This plate joins a screw's bearing housing and a servo motor, side by side, to a belt cover behind them. Datum: screw axis and front face, Y towards the motor.

- Housing: 51.97 mm spigot, 12 long; four M6 threads on a 64 circle, at 45 degrees.
- Motor at Y 82.5: 80 square, spigot 70 x 3, four 6.5 holes on a 90 circle. It shifts 2 mm each way along Y against 300 N. Its M5 screws enter two loose bars, 72.6 x 9 x 5, behind the plate.
- A 51 mm pulley passes through with the motor.
- Cover: 80 x 160 outside, centred on Y 43; mouth 74.8 x 154.8, 2 deep. Six M6 screws come from behind at (±32.5, ±10) and (±10, 114.5), ending 4.5 mm short of the front face.
- Loads: 7.2 kN backwards, 116 N m tipping.
- 82 mm wide at most. Indoors. 900 a year.

Two shafts must stay parallel while one of them moves, so both seats are cut from the front in one setting. The plate is milled from 6061, 80 x 161 x 13 mm and 14.5 over the pads behind, and powder coated with the seats, the threads and the whole back masked, pads included: coats of 0.06 to 0.1 mm on both pad and cover could fill the gap between them.

The housing sits in a 52 H7 bore, 2.5 mm deeper than its spigot. The motor sits in an oblong register 70.1 wide and 3.5 deep, with 4 mm of run. Four 6 mm slots let its screws follow. The pulley's passage is 52 wide and placed for the slack end of the travel, where the motor goes on.

Behind, two pockets 5.5 deep hold the bars 0.5 below the surface and stop them turning. Where pocket and register overlap, 4 mm of the 13 remains. Two pads 1.5 high enter the cover's mouth with 0.15 mm at each side and locate it. The lower pad also lengthens the thread of the four screws beside the screw axis, which then have 10 mm of engagement.

The part in FreeCAD (millimetres):

```python
"""Motor plate."""

import math
import FreeCAD as App
import Part
from FreeCAD import Vector

CENTRES = 82.5  # screw to motor
AXIS_HEIGHT = 37.5
CLEARANCE = {5: 5.5, 6: 6.6, 10: 11}  # hole for each screw size
LEAD_IN = 0.5
WIDTH, PLATE_T, PLATE_TOP, PLATE_CHAMFER = 80, 13, 123.5, 3
REGISTER_DEPTH, TENSION_TRAVEL, MOTOR_SLOT_W, PULLEY_PASSAGE = 3.5, 2, 6, 52  # the motor slides each way in its register and slots to tension the belt
BAR_POCKET_W = 9.6
BAR_POCKET_DEPTH = 5.5
PILOT_H, PILOT_PADS, COVER_PLAY = 1.5, (66, 10.5, 40), 0.3  # two pads enter the cover: the lower's height, the upper's height and width
SEAT_SCREW_CIRCLE = 64
COVER_SCREWS = [(side * x, y) for x, y in ((32.5, -10), (32.5, 10), (10, 114.5)) for side in (-1, 1)]
PLATE_MID = (PLATE_TOP - AXIS_HEIGHT) / 2
COVER_H = 160
COVER_CORNER = 7
MOUTH_WALL = 2.6
SPIGOT_D = 52
MOTOR_SPIGOT_D = 70
MOTOR_CIRCLE = 90


def polar(circle, angles):
    return [(circle / 2 * math.cos(math.radians(a)), circle / 2 * math.sin(math.radians(a))) for a in angles]


SEAT_SCREWS = polar(SEAT_SCREW_CIRCLE, range(45, 360, 90))
FLANGE_HOLES = polar(MOTOR_CIRCLE, range(45, 360, 90))
MOTOR_SCREWS = [(x, CENTRES + y) for x, y in FLANGE_HOLES]
NUT_BAR_SPAN = MOTOR_CIRCLE * math.sin(math.radians(45))
NUT_BARS = [(side * NUT_BAR_SPAN / 2, CENTRES) for side in (-1, 1)]

down, up = Vector(0, 0, -1), Vector(0, 0, 1)


def plate_outline():
    x, bottom, top, c = WIDTH / 2, -AXIS_HEIGHT, PLATE_TOP, PLATE_CHAMFER
    points = [
        (-x + c, bottom), (x - c, bottom), (x, bottom + c), (x, top - c),
        (x - c, top), (-x + c, top), (-x, top - c), (-x, bottom + c),
    ]
    points = [Vector(px, py, 0) for px, py in points]
    return Part.Face(Part.makePolygon(points + points[:1]))


def slot(at, run, width):
    """Round-ended, along Y."""
    x, y = at
    r = width / 2
    low, high = y - run / 2, y + run / 2
    a, b = Vector(x + r, low, 0), Vector(x + r, high, 0)
    c, d = Vector(x - r, high, 0), Vector(x - r, low, 0)
    return Part.Face(Part.Wire([
        Part.LineSegment(a, b).toShape(),
        Part.Arc(b, Vector(x, high + r, 0), c).toShape(),
        Part.LineSegment(c, d).toShape(),
        Part.Arc(d, Vector(x, low - r, 0), a).toShape(),
    ]))


def motor_register():
    return slot((0, CENTRES), 2 * TENSION_TRAVEL, MOTOR_SPIGOT_D + 0.1)


def pulley_passage():
    """The motor goes on at the slack end of its travel."""
    return slot((0, CENTRES - TENSION_TRAVEL / 2), TENSION_TRAVEL, PULLEY_PASSAGE)


def bar_pockets():
    return [slot(at, NUT_BAR_SPAN + 2 * TENSION_TRAVEL, BAR_POCKET_W) for at in NUT_BARS]


def pilot_pads():
    inset, (lower_h, upper_h, upper_w) = MOUTH_WALL + COVER_PLAY / 2, PILOT_PADS
    bottom = -PLATE_T - PILOT_H
    pads = []
    for side, width, height in ((-1, WIDTH - 2 * inset, lower_h), (1, upper_w, upper_h)):
        y = PLATE_MID + side * (COVER_H / 2 - inset - height / 2)
        pad = Part.makeBox(width, height, PILOT_H, Vector(-width / 2, y - height / 2, bottom))
        corners = [e for e in pad.Edges if abs(e.CenterOfMass.z - (bottom + PILOT_H / 2)) < 0.001]
        pad = pad.makeFillet(COVER_CORNER - inset, corners)
        pad = pad.makeChamfer(LEAD_IN, [e for e in pad.Edges if abs(e.CenterOfMass.z - bottom) < 0.001])
        pads.append(pad)
    return pads


def hole(at, d):
    return Part.makeCylinder(d / 2, PLATE_T + PILOT_H + 2, Vector(at[0], at[1], 1), down)


plate = plate_outline().extrude(down * PLATE_T)
plate = plate.multiFuse(pilot_pads()).removeSplitter()

plate = plate.cut(motor_register().extrude(down * REGISTER_DEPTH))
plate = plate.cut(hole((0, 0), SPIGOT_D))

# lead-ins of the register and the spigot hole
top = max(plate.Faces, key=lambda f: f.CenterOfMass.z)
openings = [w for w in top.Wires if not w.isSame(top.OuterWire)]
plate = plate.makeChamfer(LEAD_IN, [e for w in openings for e in w.Edges])

for opening in (pulley_passage(), *[slot(at, 2 * TENSION_TRAVEL, MOTOR_SLOT_W) for at in MOTOR_SCREWS]):
    plate = plate.cut(opening.extrude(down * PLATE_T))
for pocket in bar_pockets():
    plate = plate.cut(pocket.translated(down * PLATE_T).extrude(up * BAR_POCKET_DEPTH))
for at in COVER_SCREWS:
    plate = plate.cut(hole(at, 6))  # M6
for at in SEAT_SCREWS:
    plate = plate.cut(hole(at, CLEARANCE[6]))

result = plate.removeSplitter()
Part.show(result)
```
